Three round cells, 18.6 mm in diameter and 65 long, form a drone's battery, and one of these goes at each end of them. Datum for the front end: cell ends at y = -19.5, cells running toward +y, axes at (x, z) = (±9.5, 46) and (0, 62.5). At this end the cell at x = +9.5 has its plus cap, which stands 1.2 mm proud of the can's rim; a card ring, 18 mm across and 1 thick, lies on that rim. At the other end the other two cells have theirs.

Keep the cells 0.4 mm apart and stop them lengthwise. Strips 5 mm wide are welded across the cell ends from axis to axis after this part is on, so that area must stay open. The pack's circuit board rests at z = 73.6 and is screwed down at x = ±13.1, y = -17.6 with 1.7 mm tapping screws.

Behind it, the battery case has two upright ribs at x = ±13.6 to ±15, z 36 to 66, with their edges at y = -20.8. These are the sizes at the foot: draft takes 0.26 mm off every side by the top. In a nose-first knock the cells, 144 g, stop at 50 g. A failing cell must not set the part alight. 120,000 a year.

Since the part touches the cells, it is moulded in flame-retardant PC-ABS, grade V0. The grade bought must hold that rating at 1.2 mm. V0 means that the plastic goes out by itself within 10 s once a small flame is taken away. The burning jet of a failing cell can still set it alight while it lasts, so this need is not fully met. Before the pack is sold, one cell in a complete pack must be driven to failure to see whether the fire spreads.

It is an open frame, 1.2 mm thick. The frame overlaps the outer rims of all three cells and stops them lengthwise, a plus end through its card ring after 0.2 mm of play, while its middle stays free for the strips and the welding tool. It ends 0.1 mm short of the case's ribs at their foot, and 0.36 mm short at their top. In the knock the cells push with 0.144 x 50 x 9.81 = 71 N. The frame passes this to the two ribs, directly behind the lower cells and by bending behind the upper one. As the ribs lean away from it, they bear first at the foot: on their lowest 5 mm alone the pressure would be 71 / (2 x 1.4 x 5) = 5 MPa, about a tenth of what PC-ABS bears.

Three pegs, 3 mm thick and 4 long, reach into the outer grooves between neighbouring cells. No cell can move toward the next without meeting a peg, which keeps the gap.

Two posts, 3.8 mm wide, rise to z = 73.6 with 1.3 mm pilot holes for the board. The shape is symmetric left to right, so the same piece turned round serves the other end.

CAD program (CadQuery, mm):

```python
"""Cell holder. One at each end of the cells: its pegs keep them apart, its frame stops them lengthwise, and its posts carry the board."""

import math
import cadquery as cq

DRAFT = 0.7
BOSS_D = 3.8
PILOT_D = 1.3
CELL_D, CELL_Y, CELL_Z = 18.6, -19.5, 46  # largest 18650 cell of IEC 61960
CELL_PITCH = 19
HOLDER = 1.2
HOLDER_PEG = (3, 4)
CELLS = [(-CELL_PITCH / 2, CELL_Z), (CELL_PITCH / 2, CELL_Z), (0, CELL_Z + CELL_PITCH * math.sin(math.radians(60)))]
HOLDER_OUTLINE = [(13.5, 42.4), (13.5, 48), (6.4, 58), (6.4, 64), (9.6, 68), (9.6, 73.6), (15.2, 73.6), (15.2, 66), (18.6, 52), (18.6, 36.8)]
PACK_BOARD_AT = (0, 10, 73.6)
PACK_SCREW = (13.1, CELL_Y + 1.9)


def whole(half):
    """A symmetric outline from its +x half."""
    return [*half, *((-x, z) for x, z in reversed(half))]


def polar(r, angle):
    return r * math.cos(math.radians(angle)), r * math.sin(math.radians(angle))


def valleys(d):
    """Where a rod of diameter d lies between two cells, outside the block."""
    out = CELL_PITCH / math.sqrt(12) + math.sqrt(((CELL_D + d) / 2 + 0.02) ** 2 - (CELL_PITCH / 2) ** 2)
    return [(x, sum(z for _, z in CELLS) / 3 + z) for x, z in (polar(out, angle) for angle in (30, 150, 270))]


(x, y), top = PACK_SCREW, PACK_BOARD_AT[2]

frame = (
    cq.Workplane("XZ", origin=(0, CELL_Y, 0))
    .polyline(whole(HOLDER_OUTLINE))
    .close()
    .extrude(HOLDER)
    .edges("|Y")
    .filter(lambda e: e.Center().z < 45)  # the corners of the foot
    .fillet(1)
)

# pegs and posts stand on the frame toward +y; their sketches are (z, x)
pegs = (
    cq.Workplane("ZX", origin=(0, CELL_Y, 0))
    .pushPoints([(z, u) for u, z in valleys(HOLDER_PEG[0])])
    .circle(HOLDER_PEG[0] / 2)
    .extrude(HOLDER_PEG[1], taper=DRAFT)
)
posts = (
    cq.Workplane("ZX", origin=(0, CELL_Y, 0))
    .pushPoints([(top - 5.8 / 2, x), (top - 5.8 / 2, -x)])
    .rect(5.8, BOSS_D)
    .extrude(BOSS_D, taper=0.5)
)

result = (
    frame.union(pegs)
    .union(posts)
    .copyWorkplane(cq.Workplane("XY", origin=(0, 0, top)))
    .pushPoints([(x, y), (-x, y)])
    .hole(PILOT_D, 4.8)
)
```
